Rain and wet grass must stay out of the mower's electronics box, and this part closes the joint between tub and lid. The tub's rim has a groove 4.6 mm wide and 3 mm deep, and the lid lands on the groove's walls. The groove follows a rectangle of 488 × 270 mm with corners rounded to 30 mm at the back and 80 mm at the front; it runs from 1.2 mm inside that line to 3.4 mm outside it. Twelve screws, 11 mm outside the line, pull the lid down. They stand up to 190 mm apart, and the lid is only 3 mm of plastic, so the seal must not push it up between them. Dealers will open the box for repairs. We need 3,000 a year.

The lid is thin and its screws are far apart, so the seal has to be soft. I choose closed-cell EPDM foam, 3.8 mm wide and 4.2 mm high. The lid squeezes it to the groove's 3 mm, or by 29%, and then rests on the groove's walls, so the screws can't crush it further.

The free section is about 15.5 mm² and the groove holds 4.6 × 3 = 13.8 mm². Solid rubber of that section wouldn't fit, but foam gives way within its own cells. The 0.8 mm of spare width lets it drop in easily.

It is moulded as one closed frame. A cord cut to length would leave a joint that could leak. The underside is flat, where the mould parts, and the two upper edges are rounded to 1 mm.

The model, in build123d:

```python
"""Cover seal, unsqueezed in its place on the mower: x forward, z up, the origin on the ground under the rear axle, 176 below the groove's floor."""

from build123d import *

TUB_REAR, TUB_FRONT, TUB_Y, TUB_REAR_R, TUB_FRONT_R = -122, 366, 135, 30, 80
RIM_Z = 176
SEAL_W, SEAL_H, GROOVE = 3.8, 4.2, (-1.2, 3.4)  # closed-cell foam, squeezed to 3


def tub_slab(grow, z0, z1, draft=0):
    """The tub's outline, grown all round at z0, and drawn to z1."""
    with BuildPart() as slab:
        with BuildSketch(Plane.XY.offset(z0)) as plan:
            with Locations(((TUB_FRONT + TUB_REAR) / 2, 0)):
                Rectangle(TUB_FRONT - TUB_REAR + 2 * grow, 2 * (TUB_Y + grow))
            fillet(plan.vertices().group_by(Axis.X)[0], TUB_REAR_R + grow)
            fillet(plan.vertices().group_by(Axis.X)[-1], TUB_FRONT_R + grow)
        extrude(amount=z1 - z0, taper=draft)
    return slab.part


def tub_band(inner, outer, z0, z1, draft=0):
    return tub_slab(outer, z0, z1, draft) - tub_slab(inner, z0, z1, -draft)


with BuildPart() as seal:
    add(tub_band(GROOVE[0], GROOVE[0] + SEAL_W, RIM_Z, RIM_Z + SEAL_H))
    fillet(seal.edges().group_by(Axis.Z)[-1], 1)

result = seal.part
```
